- Holds a rubber ring against which a clutch shoe comes to rest at idle.
- Mounted in a drive plate 2.5 mm thick with a 3.5 mm hole, permanently. Measure downwards from the plate's underside.
- The ring is 5 mm long, 9 mm outside, 4.2 mm bore. It must stay on by its own grip.
- The shoe's slot has its floor at 5.5 mm, or at 5 mm when the shoe has moved up by its 0.5 mm of end play, and the pin must not touch it.
- The shoe presses sideways with less than 30 N.
- Surroundings are dry, dusty and hot from the clutch.
- Three per clutch make 300,000 a year.

Strength hardly matters here: 30 N at the middle of the 5 mm ring gives 30 × 2.5/4.2 = 18 MPa even in the 3.5 mm tail. The rubber ring sets the size. A 4.5 mm shank stretches its 4.2 mm bore by 0.3 mm and so holds it without glue.

The shank is 4.5 mm long, 0.5 mm shorter than the ring. It is 1 mm off the slot's floor while the shoe is down and 0.5 mm off when the shoe is up. A shank as long as the ring would lose its whole gap to the shoe's end play and could touch the floor. The ring reaches 0.5 mm past the shank, so only rubber can meet the floor. The shank's end has a 0.5 mm chamfer to lead the rubber on, which leaves 4 mm of full grip.

The tail is 3.5 mm, so the shank forms a shoulder under the plate. Above, the tail is riveted to a head 5.5 mm across and 0.8 mm high. The pin is C10C wire with its tail extruded in a closed die, zinc plated before riveting. It needs no cutting.

The part in OpenSCAD (millimetres):

```openscad
// Stop pin.

$fn = 96;

EDGE = 0.5;
PLATE_T = 2.5;
STOP_HEAD_D = 5.5;
RIVET_H = 0.8;
STOP_D = 4.5;
STOP_TAIL = 3.5;
STOP_L = 4.5;  // 0.5 shorter than the rubber ring, to clear the slot's floor when the shoe is up

module stop_pin() {
    top = PLATE_T + RIVET_H;

    rotate_extrude()
        polygon([
            // pin
            [0, -STOP_L],
            [STOP_D / 2 - EDGE, -STOP_L],
            [STOP_D / 2, -STOP_L + EDGE],
            [STOP_D / 2, 0],
            // tail
            [STOP_TAIL / 2, 0],
            [STOP_TAIL / 2, PLATE_T],
            // the head as riveted
            [STOP_HEAD_D / 2, PLATE_T],
            for (i = [0 : $fn / 4])
                let (a = i * 360 / $fn)
                    [STOP_HEAD_D / 2 - EDGE + EDGE * cos(a), top - EDGE + EDGE * sin(a)],
            [0, top]
        ]);
}

stop_pin();
```
